This block sits hidden inside a lute's bowl and joins the neck to nine thin ribs and the soundboard. Datum: the front edge of the neck joint, in the soundboard's glue plane.

- Neck face: passes through the datum and leans 48° from square, so that the block reaches further under the neck at the back.
- Ribs: nine flats at 20° steps about an axis 6 mm in front of the glue plane. They lie 53.4 mm from that axis at 25 mm into the bowl, and close in by 0.65 mm per mm toward the neck.
- Fixings, 9 mm behind the glue plane: a 5 x 60 countersunk wood screw on centre, driven from the bowl, with 25 mm of it in the neck; 6 mm dowels 14 mm either side, 15 mm into the block.
- A cross bar leaves 50 mm of room into the bowl.

The strings thrust with 430 N and open the joint with 7 N m. Dry indoor use, 200 a year.

The block has to spread the neck's thrust into thin ribs without adding much weight, so I use spruce, routed from solid. Its outside is nine flat facets that match the ribs, so each rib end gets a full glue face. All facets open to one side and can be cut without turning the block over.

At the soundboard it is 25 mm long, half the room available. Because the neck face slants, it grows to about 45 mm at the middle rib. On the screw's axis it is 35 mm long, which leaves the required 25 mm of a 60 mm screw for the neck.

The screw hole is 5.5 mm, clear of the thread, so the screw draws the joint closed, and it is countersunk on the bowl side. The dowel bores are 6 mm and 16 mm deep, 1 mm deeper than the dowels reach. All three holes are parallel and drilled in one jig.

The model, in FreeCAD:

```python
"""Neck block.

Y runs from the bowl's tail toward the neck, Z out of the soundboard; the brief's datum lies at Y = JOINT_Y, Z = 0.
"""

from math import cos, radians, sin, tan
import FreeCAD as App
import Part
from FreeCAD import Vector

STRING_L, BRIDGE_Y = 609.6, 83
NUT_Y = BRIDGE_Y + STRING_L
RIBS = 9
RIB_T = 1.6
RIB_ANGLE = 180 / RIBS
HALF = radians(RIB_ANGLE / 2)
TAIL_FLAT, TAIL_R, TAIL_BEND, WAIST_FLAT, SIDE_R, SIDE_BEND, NECK_FLAT = 41, 103, 86, 4, 555, 37, 80
AXIS_Z = 6  # the ribs fan about an axis this far in front of the rim
NECK_L = 226
JOINT_Y = NUT_Y - NECK_L
JOINT_SLANT = 48  # the slant at which the bowl's cone is cut to the neck's section
NECK_BLOCK_L = 25
DOWEL_D = 6
DOWEL_BORE = 16
DOWEL_X = 14
FIXING_Z = -9
NECK_SCREW = dict(d=5, length=60, clear=5.5, pilot=3.5)
BLOCK_Y = JOINT_Y - NECK_BLOCK_L
FIXING_Y = JOINT_Y - FIXING_Z * tan(radians(JOINT_SLANT))


def way(angle):
    return Vector(cos(radians(angle)), sin(radians(angle)), 0)


TAIL_CENTRE = Vector(TAIL_FLAT, TAIL_R, 0)
SIDE_CENTRE = TAIL_CENTRE + way(TAIL_BEND) * WAIST_FLAT + way(TAIL_BEND + 90) * (SIDE_R - TAIL_R)


def rib_points(inset):
    """The rib's profile, inset from its outer face: tip, three points of each bend, neck end."""
    tail = [TAIL_CENTRE + way(TAIL_BEND * k / 2 - 90) * (TAIL_R - inset) for k in range(3)]
    side = [SIDE_CENTRE + way(TAIL_BEND + SIDE_BEND * k / 2 - 90) * (SIDE_R - inset) for k in range(3)]
    return [Vector(0, inset, 0), *tail, *side, side[2] + way(TAIL_BEND + SIDE_BEND) * NECK_FLAT]


def block_apothem(y):
    a, b = rib_points(RIB_T)[-2:]
    return a.x + (b.x - a.x) * (y - a.y) / (b.y - a.y)


def block_section(y):
    """The corners of the ribs' inner faces at y, as (x, z)."""
    r = block_apothem(y) / cos(HALF)
    corners = [way(180 + k * RIB_ANGLE) * r for k in range(RIBS + 1)]
    return [(p.x, p.y + AXIS_Z) for p in corners]


END_Y = rib_points(RIB_T)[-1].y
DEPTH = 60  # deeper than the block

# side view of the block: flat at the rim, slanted at the joint
side_view = [
    Vector(-100, BLOCK_Y - 10, 0),
    Vector(-100, JOINT_Y, 0),
    Vector(-100, JOINT_Y + DEPTH * tan(radians(JOINT_SLANT)), -DEPTH),
    Vector(-100, BLOCK_Y - 10, -DEPTH),
]
trim = Part.Face(Part.makePolygon(side_view + side_view[:1])).extrude(Vector(200, 0, 0))

dowels = [
    Part.makeCylinder(DOWEL_D / 2, 2 * DOWEL_BORE, Vector(x, FIXING_Y - DOWEL_BORE, FIXING_Z), Vector(0, 1, 0))
    for x in (-DOWEL_X, DOWEL_X)
]

screw_start = Vector(0, BLOCK_Y, FIXING_Z)
screw_hole = Part.makeCylinder(NECK_SCREW["clear"] / 2, END_Y - BLOCK_Y, screw_start, Vector(0, 1, 0))
countersink = Part.makeCone(NECK_SCREW["d"], 0, NECK_SCREW["d"], screw_start, Vector(0, 1, 0))

sections = []
for y in (BLOCK_Y, END_Y):
    corners = [Vector(x, y, z) for x, z in block_section(y)]
    sections.append(Part.makePolygon(corners + corners[:1]))

block = Part.makeLoft(sections, True, True).common(trim)
for tool in [screw_hole, countersink, *dowels]:
    block = block.cut(tool)

result = block
Part.show(result)
```
